Our drone's tail is an inverted V, and each of its two slopes needs a skin on the outer side. That makes 200 a year.

Measure x up the slope from the boom's axis and y aft from the leading edge. The skin fills the gap between a foot that ends at x 30 and a top piece that starts at x 468; both continue flush, 0.7 mm proud of the ribs. The ribs are symmetric on a 215 mm chord: half thickness 10.8 mm at y 47, then tapering at 4.1° toward the trailing edge. Four ribs and four lengthwise stringers lie underneath, the stringers 4 mm wide at y 40, 72, 102 and 132. A spar with its rear face at y 166.4 closes the box; a moving surface follows behind it. The inner skin meets this one on the chord line.

Expect 300 Pa of air load, and 50 °C in the sun.

Nothing has to pass through this face, so I keep it free of openings. The section is constant along the slope, and the same skin then fits left and right, turned end for end. One mould serves all 200.

It is vacuum-formed in ASA, 0.7 mm thick to match the foot and the top. Heat is what tests that gauge. The widest clear strip between stringers is 28 mm, and it buckles at 3.6 × (0.7 / 28)² = 0.23% strain, about 24 K above the bonding temperature. Glued at 35 °C it should lie smooth to nearly 60 °C.

The skin stops on the chord line at the nose, so it comes off the mould without an undercut. At the back it ends level with the spar's rear face, which gives it a glued edge and leaves the moving surface free. It is 437.8 mm long, 0.08 mm short at each end for the seams.

The model, in build123d:

```python
"""Tail outer skin."""

import math
from build123d import *

SEAM = 0.08  # half the bond line between two skins
FLAP_CHORD = 43
FLAP_GAP = 5.6
TAIL_FOIL = ((0.012, 45), (0.08, 20), (0.3, 7), (1.0, 0), (None, -4.1))
TAIL_CHORD = 215
TAIL_SKIN = 0.7
TAIL_FROM = 30
TAIL_TO = 468


def polar(r, angle):
    return r * math.cos(math.radians(angle)), r * math.sin(math.radians(angle))


def tan(angle):
    return math.tan(math.radians(angle))


def foil_arcs(foil, chord):
    """Centre, radius and the two headings of each arc of one side. The last radius brings the straight run to the trailing edge."""
    y, z, was, arcs = 0, 0, 90, []
    for share, heading in foil:
        (c0, s0), (c1, s1) = polar(1, was), polar(1, heading)
        r = share * chord if share else ((y - chord) * s1 / c1 - z) / (c1 - c0 - (s0 - s1) * s1 / c1)
        arcs.append((Vector(y + r * s0, z - r * c0), r, was, heading))
        y, z, was = y + r * (s0 - s1), z + r * (c1 - c0), heading
    return arcs


def foil_height(foil, chord, y, out=0):
    for centre, r, _, heading in foil_arcs(foil, chord):
        if y <= centre.X + polar(r + out, heading + 90)[0]:
            return centre.Y + math.sqrt(max((r + out) ** 2 - (y - centre.X) ** 2, 0))
    return (y - chord) * tan(heading) + out / polar(1, heading)[0]


def foil_edges(foil, chord, side, out=0, short=0):
    """One side of a section from the nose aft, standing out from the core and ending short of the trailing edge."""
    edges = []
    for centre, r, was, heading in foil_arcs(foil, chord):
        points = [centre + Vector(*polar(r + out, a + 90)) for a in (was, (was + heading) / 2, heading)]
        edges.append(Edge.make_three_point_arc(*[(p.X, side * p.Y) for p in points]))
    return [*edges, Edge.make_line(edges[-1] @ 1, (chord - short, side * foil_height(foil, chord, chord - short, out)))]


def skin_section(foil, chord, side, wall, short):
    outer, inner = foil_edges(foil, chord, side, wall, short), foil_edges(foil, chord, side, 0, short)
    return Wire([*outer, Edge.make_line(outer[-1] @ 1, inner[-1] @ 1), *inner, Edge.make_line(inner[0] @ 0, outer[0] @ 0)])


side = 1

with BuildPart() as skin:
    with BuildSketch(Plane.YZ.offset(TAIL_FROM + SEAM)):
        add(Face(skin_section(TAIL_FOIL, TAIL_CHORD, side, TAIL_SKIN, FLAP_CHORD + FLAP_GAP)))
    extrude(amount=TAIL_TO - TAIL_FROM - 2 * SEAM)
    split(bisect_by=Plane.XY.offset(side * SEAM), keep=Keep.TOP if side > 0 else Keep.BOTTOM)

result = skin.part
```
